This is the striking body of a combat robot's vertical weapon. It turns at 15,800 rpm, or 18,000 on a full battery, and should store 150 J at the lower speed. Three a year.

Datum: the middle of the rotation axis. Two aluminium bearing carriers enter from the sides, with 14 mm spigots 9.8 mm long; their shoulders stand 66 mm apart. Two M3 bolts run through the body at each side, parallel to the axis, 10.8 mm out and 4 mm to the side, diagonally opposite. Their nuts and a 0.9 mm plate lie inside the body, round a fixed 10 mm shaft.

M4 bolts with lock nuts are the replaceable teeth. They stand across the axis, with room for different patterns along the striking edge. A 3 mm locking rod slants in over one end of the body and must reach its middle, about 16 mm behind the axis.

Everything that turns must stay within 45 mm of the axis. A hit brings 4 kN anywhere along the edge. Provide a place to correct balance.

Energy wants mass far out, and the shaft, nuts and locking rod want an open middle. The answer is a rectangular frame, 66 × 59 × 19.05 mm, milled from 42CrMo4 and hardened to 45 HRC; its seats are ground afterwards.

The two long bars hold 0.185 kg at a 25 mm radius of gyration: ½ × 0.185 × 0.025² × 1,657² = 159 J.

The front bar is 11.1 mm deep, with seven 4.1 mm holes for tooth patterns. A 4 kN hit at its end bends one arm: at most 4,000 × 29/289 = 400 MPa beside the bore, under half the steel's yield.

The arms are 10 mm wide. Beside the 13.97 mm bores the thinner wall is 1.9 mm. At 18,000 rpm the front bar, its teeth and the arms' front halves with their bolts pull about 11 kN; over 102 mm² in both arms, that is 108 MPa.

The bolts' ends stand out on one side, so the frame hangs 0.65 mm the other way. A ramp in the rear bar is where final balance is ground.

The model, in build123d:

```python
"""Beater."""

from build123d import *

PLASTIC_CLEAR = 3.2
LEAD = 0.3  # lead-in chamfer
BEATER_W, BEATER_T, ARM_W = 66, 19.05, 10
BEATER_Y, OPENING_Y, OPENING_R, BEATER_EDGE = (-29, 30), (-17.9, 20.4), 3.3, 1
BEATER_DROP = 0.65  # the frame hangs below the axis by as much as balances the bolt ends
BALANCE_CUT, BALANCE_DEPTH = (10, 23), 4  # a ramp in the rear bar
TOOTH_ROW, TOOTH_HOLES, TOOTH_PITCH, BOLT_HOLE = -23.3, 7, 9.4, 4.1
BOLT_X = TOOTH_PITCH * (TOOTH_HOLES - 1) / 2
LONG_BOLTS = [(x, y) for x in (-BOLT_X, BOLT_X) for y in (-15.5, 17)]
BALANCE_BOLT = (5.5, 25.2)
BEATER_TOP, BEATER_UNDER = BEATER_T / 2 - BEATER_DROP, -BEATER_T / 2 - BEATER_DROP
NEEDLE_BEARING_OD = 14  # outside diameter, once pressed in
BEARING_SEAT = NEEDLE_BEARING_OD - 0.03
ARM_IN, ARM_OUT = BEATER_W / 2 - ARM_W, BEATER_W / 2
HUB_BOLTS = [(10.8, 4), (-10.8, -4)]


def outline(corners):
    """A polygon; a third number rounds that corner."""
    with BuildSketch(mode=Mode.PRIVATE) as shape:
        points = [c[:2] for c in corners]
        clockwise = sum(a[0] * b[1] - a[1] * b[0] for a, b in zip(points, points[1:] + points[:1])) < 0
        Polygon(*(points[::-1] if clockwise else points), align=None)
        for corner in corners:
            if len(corner) > 2 and corner[2]:
                fillet(shape.vertices().sort_by_distance((*corner[:2], 0))[0], corner[2])
    return shape.sketch


def rounded(corners, radius):
    return outline([(*corner, radius) for corner in corners])


def panel(across, up, radius):
    return rounded([(across[0], up[0]), (across[1], up[0]), (across[1], up[1]), (across[0], up[1])], radius)


def turned(profile):
    """A solid of revolution about z from (radius, z) corners."""
    with BuildPart(mode=Mode.PRIVATE) as body:
        with BuildSketch(Plane.XZ):
            add(outline(profile))
        revolve(axis=Axis.Z)
    return body.part


def sunk_hole(hole, sink, depth):
    """The room of a countersunk hole, from z = 0 down."""
    return turned([(0, 0), (sink / 2, 0), (hole / 2, (hole - sink) / 2), (hole / 2, -depth), (0, -depth)])


def beater_outline():
    return panel((-ARM_OUT, ARM_OUT), BEATER_Y, BEATER_EDGE)


def beater_opening():
    return panel((-ARM_IN, ARM_IN), OPENING_Y, OPENING_R)


BEATER_HOLES = [(k * TOOTH_PITCH - BOLT_X, TOOTH_ROW) for k in range(TOOTH_HOLES)] + LONG_BOLTS + [BALANCE_BOLT]

with BuildPart() as beater:
    extrude(Pos(0, 0, BEATER_UNDER) * beater_outline(), BEATER_T)
    extrude(beater_opening(), BEATER_T, both=True, mode=Mode.SUBTRACT)
    ramp = outline([(BALANCE_CUT[0], BEATER_TOP), (BALANCE_CUT[1] - BALANCE_DEPTH, BEATER_TOP - BALANCE_DEPTH), (BALANCE_CUT[1], BEATER_TOP - BALANCE_DEPTH), (BALANCE_CUT[1], BEATER_TOP)])
    extrude(Plane.XZ * ramp, -BEATER_Y[1], mode=Mode.SUBTRACT)
    with Locations(*BEATER_HOLES):
        Hole(BOLT_HOLE / 2)
    with Locations(*[Location((i * ARM_OUT, 0, 0), (0, 90 * i, 0)) for i in (-1, 1)]):
        add(sunk_hole(BEARING_SEAT, BEARING_SEAT + 2 * LEAD, ARM_OUT), mode=Mode.SUBTRACT)
    with Locations(Plane.YZ):
        with Locations(*HUB_BOLTS):
            Hole(PLASTIC_CLEAR / 2)

result = beater.part
```
